Keep dirt from the carrying hand off the top wafer in a cassette. The wafer is 200 mm across, centred on the datum, the cassette's middle; x runs right and y to the rear.

The cover slides in from the front on two ledges. Their inner edges are 262.8 mm apart and the channel walls behind them 278 mm; the channels are 11.5 mm high. The cassette is 276 mm deep, but the right ledge starts only at y −88. Screw tips press the cover down at x −135.6, y ±118, and at x 135.6, y −77 and 118.

At the right front an upright 3.5 mm lock wire swings at 30 mm radius about x 137.7, y −116.5, through the cover's level. Leave 15 mm inboard of it for fingers. Wet cleaning. 2,000 a year.

A flat sheet does this job: 2 mm 5052-H32, laser cut, deburred and anodised, with no bends.

It is 276.5 mm wide, which leaves 0.75 mm to each channel wall for sliding in. Pushed fully to one side, it still rests on about 6 mm of the other ledge. It runs the full 276 mm depth.

The right front corner is cut away beyond x 85.5 and in front of y −86. The wire's swing reaches inboard to x 106, so fingers have 20 mm. The inner corner of the cut is 121 mm from the centre, and the wafer ends at 100 mm, so the wafer stays fully covered. Corners are rounded 2 mm for hands and wipes.

The model, in OpenSCAD:

```openscad
// Cover.

$fn = 96;

WIDTH = 288;
DEPTH = 276;
COVER_W = 276.5;
COVER_T = 2;
COVER_R = 2;
CUTAWAY_X = 85.5;
CUTAWAY_Y = -86;

module outline() {
    difference() {
        square([COVER_W, DEPTH], center = true);  // whole sheet
        translate([CUTAWAY_X, CUTAWAY_Y - DEPTH])
            square([WIDTH, DEPTH]);
    }
}

module cover() {
    linear_extrude(height = COVER_T)
        // outer corners
        offset(r = COVER_R) offset(delta = -COVER_R)
            // inner corner
            offset(r = -COVER_R) offset(delta = COVER_R)
                outline();
}

cover();
```
